A toy cricket's left feeler should rise from the crown and curl outward and back, somewhere between 100 and 150 mm long, and must bend away harmlessly if it meets an eye. It is threaded from below, tip first, through a 1.0 mm hole, leaning 30° forward, in a small holder 1.8 mm thick, whose underside lies 4.9 mm below the crown; a groove 1.0 mm wide and 1.0 mm deep leads rearward from the hole along that underside. Once the holder is in the head, a floor 0.1 mm below it closes the groove. The feeler must neither pull out upward nor turn, with no glue, on a windowsill at up to 60 °C. Quantity: 100,000 a year.

I make it from 0.8 mm nylon filament, cut to about 133 mm and heat-set on a former. As a straight strut of that length it would buckle at π² × 2,500 × 0.020/(4 × 133²), about 0.007 N, so it can't press hard on anything. A moulded feeler this long and thin would be hard to fill, and steel wire would be far stiffer.

The root is bent through 90° at a 1 mm radius and ends in a 1.2 mm straight. This hook lies in the groove, and the floor under the holder keeps it from dropping out. It stops the feeler from being pulled up through the hole, and it sets the direction of the curl.

Above the hook, 5.4 mm of straight filament passes through holder and crown and comes out 2 mm above the head before the first bend. From there five arcs follow, from 12 mm to 157 mm in radius, the last one nearly straight. They turn about the filament as they go, which carries the curl outward as well as back.

CAD program (build123d, mm):

```python
"""Left antenna, drawn without its 30° lean: the origin is on the hole's axis at the holder's underside, z runs up the hole, x rearward along the groove, and left is -y."""

from build123d import *

FEELER_D, FEELER_HOLE_D = 0.8, 1.0
HOOK_L, HOOK_R = 1.2, 1.0  # the feeler's hooked root lies in a groove under the holder
HOOK_END = (HOOK_L + HOOK_R, 0, FEELER_HOLE_D / 2)
FEELER_BENDS = [  # turn about the filament, angle, radius, and the straight that follows
    (0, 90, HOOK_R, 5.4), (-75, 23, 20, 2), (13, 15, 12, 2), (16, 67, 16, 2), (15, 35, 32, 2), (4, 24, 157, 2)]
hand = 1

at, heading, toward = Vector(HOOK_END), Vector(-1, 0, 0), Vector(0, 0, 1)
with BuildPart() as filament:
    with BuildLine():
        at = Line(at, at + heading * HOOK_L) @ 1
        for turn, angle, radius, straight in FEELER_BENDS:
            toward = toward.rotate(Axis((0, 0, 0), heading), hand * turn)
            pivot, spin = Axis(at + toward * radius, heading.cross(toward)), Axis((0, 0, 0), heading.cross(toward))
            arc = ThreePointArc(*(Vertex(at).rotate(pivot, share * angle).center() for share in (0, 0.5, 1)))
            heading, toward = heading.rotate(spin, angle), toward.rotate(spin, angle)
            at = Line(arc @ 1, arc @ 1 + heading * straight) @ 1
    with BuildSketch(Plane(origin=HOOK_END, z_dir=(-1, 0, 0))):
        Circle(FEELER_D / 2)
    sweep()

result = filament.part
```
